Needed 3,000 times a year, this is the oil cylinder of a miniature coil-over shock. Its upper end enters a cap with an M6 x 0.5 internal thread, over 3.9 mm. A preload ring, M7 x 0.5 and 1.5 mm thick, works from 8 mm below that end and must be able to go 3 mm further down. The spring below it is 8 mm inside. A 2.47 mm rod leaves at the lower end, guided by a bush 4.36 mm outside and 1.6 long, and sealed by an O-ring 2.4 x 1. The piston is 4.3 mm across, 6 mm long, and moves 3.25 mm; oil passes round it. At full stroke a stop 4.4 mm across strikes the lower end with 74 N.

Threads, cylinder and seal seat must share one axis, so the body is turned from 6061-T6 bar, with all of them cut in one chucking. It is 21 mm long. The bore is 4.5 mm, which leaves 0.1 mm round the piston for the oil. Below it come a 4.4 mm seat for the bush and a 4.1 mm pocket that squeezes the O-ring's 1 mm cord to 0.8 mm on the rod.

A 1.5 mm end wall with a 2.6 mm hole closes the bottom and takes the stop's blow. Outside, the M6 thread ends in a 5.2 mm groove, so the cap screws home on the shoulder. The wall there is 0.35 mm; if it carried all 74 N alone, stress would be 74 / 5.3 = 14 MPa. The M7 thread ends 12.5 mm down, and the last 8.5 mm is 6.2 mm across, free of the spring.

The model, in FreeCAD:

```python
"""Shock body, drawn upside down: its upper end, for the cap, lies at z = 0, and z runs down the shock."""

import FreeCAD as App
import Part
from FreeCAD import Vector

EDGE = 0.2  # lead-in on turned ends and bores
RELIEF = 1.3  # width of the groove in which a thread ends before a shoulder
SHOCK_BODY = [(6, 2.6), (5.2, RELIEF), (7, 8.6), (6.2, 8.5)], [(4.5, 16.6), (4.4, 1.6), (4.1, 1.3), (2.6, 1.5)]  # M6 x 0.5 and M7 x 0.5


def stepped(steps, inward):
    """(radius, z) along a turned face, with lead-ins at both ends and on every step that stands out."""
    line, z = [], 0
    for k, (d, length) in enumerate(steps):
        before, after = (steps[j][0] if 0 <= j < len(steps) else None for j in (k - 1, k + 1))
        low, high = (EDGE * (d > 1 and length >= 1 and (n is None or not inward and d - n > 2.5 * EDGE)) for n in (before, after))
        way = 1 if inward else -1
        if low:
            line.append((d / 2 + way * low, z))
        line += [(d / 2, z + low), (d / 2, z + length - high)]
        if high:
            line.append((d / 2 + way * high, z + length))
        z += length
    return line


def turned(piece):
    outside, inside = piece
    section = [Vector(r, 0, z) for r, z in stepped(outside, False) + stepped(inside, True)[::-1]]
    face = Part.Face(Part.makePolygon(section + section[:1]))
    return face.revolve(Vector(0, 0, 0), Vector(0, 0, 1), 360)


result = turned(SHOCK_BODY)
Part.show(result)
```
